- Covers the cooling-air outlet at the back of a truck's rear axle housing and keeps out stones over 60 mm.
- The housing is a drum of 950 outer radius. Angles are measured round its axis from straight back, widths along the axis from the middle.
- Outlet window: 24° up and down, 260 to each side.
- Tapped M16 holes in the drum: at 28° up and down, 250 to each side.
- The air comes in through a 280 duct; the outlet must not throttle it.
- Tyres throw rock at it. It must come off with hand tools.
- One a truck, 40 a year.

Since the drum is round, the screen is a 6 mm S355 plate rolled to lie on it, with an inner radius of 950. It spans 31° each way and 620 across, so it laps the window by 7° and by 50 at the sides. The four holes of 17.5 then lie on solid metal, outside the window.

Eight slots run parallel to the axle, each 3° wide and 440 long. That is 50 mm, under the 60 mm stone. The bars between them are 2°, or 33 mm, wide and stand up to thrown rock better than mesh would.

The open area is 8 × 50 × 440 = 0.18 m², nearly three times the duct's 0.06 m², so the screen does not throttle the air. Four M16 bolts release it.

The model, in build123d:

```python
"""Hatch screen.

z runs along the drum's axis from one end of the drum, whose middle is at z = 1000; x points straight back and y up.
"""

from math import acos, cos, radians, sin, tan
from build123d import *

CLEAR = {4: 4.5, 8: 9, 12: 13.5, 16: 17.5, 20: 22, 24: 25, 30: 33}  # ISO 273 clearance holes
BOX_R = 950
BOX_X = 1000


def eased(corners, closed):
    """Lines and arcs through corners (point, radius), inside a BuildLine."""
    count, runs = len(corners), []
    for k, (p, r) in enumerate(corners):
        if not r or not closed and k in (0, count - 1):
            runs.append((p, None, p))
            continue
        back, on = (corners[k - 1][0] - p).normalized(), (corners[(k + 1) % count][0] - p).normalized()
        half = acos(back.dot(on)) / 2
        runs.append((p + back * (r / tan(half)), p + (back + on).normalized() * (r / sin(half) - r), p + on * (r / tan(half))))
    for k, (start, middle, end) in enumerate(runs):
        if middle is not None:
            ThreePointArc(start, middle, end)
        if (closed or k < count - 1) and (runs[(k + 1) % count][0] - end).length > 1e-4:
            Line(end, runs[(k + 1) % count][0])


def outline(*corners):
    """A closed sketch through corners (u, v) or (u, v, radius)."""
    if sum(a[0] * b[1] - a[1] * b[0] for a, b in zip(corners, corners[1:] + corners[:1])) < 0:
        corners = corners[::-1]
    with BuildSketch() as sketch:
        with BuildLine():
            eased([(Vector(*c[:2]), c[2] if len(c) > 2 else 0) for c in corners], True)
        make_face()
    return sketch.sketch


def oblong(u0, u1, v0, v1, r=0):
    return outline((u0, v0, r), (u1, v0, r), (u1, v1, r), (u0, v1, r))


def rolled(r, t, width, start=0, end=360):
    """Plate rolled about z to an outer radius r."""
    with BuildPart() as part:
        with BuildSketch(Plane.XZ.rotated((0, 0, start))):
            add(oblong(r - t, r, 0, width))
        revolve(axis=Axis.Z, revolution_arc=end - start)
    return part.part


Z = Vector(0, 0, 1)


def bosses(points, way, d, length, mode=Mode.ADD):
    with Locations(*[Plane(p, z_dir=way).location for p in points]):
        Cylinder(d / 2, length, align=(Align.CENTER, Align.CENTER, Align.MIN), mode=mode)


def bores(points, way, d, depth):
    bosses(points, way, d, depth, Mode.SUBTRACT)


HATCH_ANGLE = 24
HATCH_W = 520
HATCH_BOLTS = [(a, z) for a in (-HATCH_ANGLE - 4, HATCH_ANGLE + 4) for z in (-250, 250)]


def sector(r0, r1, a0, a1, z0, z1):
    """Feature: a window through a shell."""
    with BuildPart() as window:
        with BuildSketch(Plane.XZ.rotated((0, 0, a0))):
            add(oblong(r0, r1, z0, z1))
        revolve(axis=Axis.Z, revolution_arc=a1 - a0)
    add(window.part, mode=Mode.SUBTRACT)


def radial_bores(d, r, depth):
    for a, z in HATCH_BOLTS:
        out = Vector(cos(radians(a)), sin(radians(a)))
        bores([out * (r + 1) + Z * (BOX_X + z)], -out, d, depth + 2)


with BuildPart() as part:
    add(rolled(BOX_R + 6, 6, HATCH_W + 100, -HATCH_ANGLE - 7, HATCH_ANGLE + 7).moved(Pos(0, 0, BOX_X - HATCH_W / 2 - 50)))
    for k in range(8):
        sector(BOX_R - 10, BOX_R + 20, -19 + 5 * k, -16 + 5 * k, BOX_X - 220, BOX_X + 220)
    radial_bores(CLEAR[16], BOX_R + 6, 6)

result = part.part
```
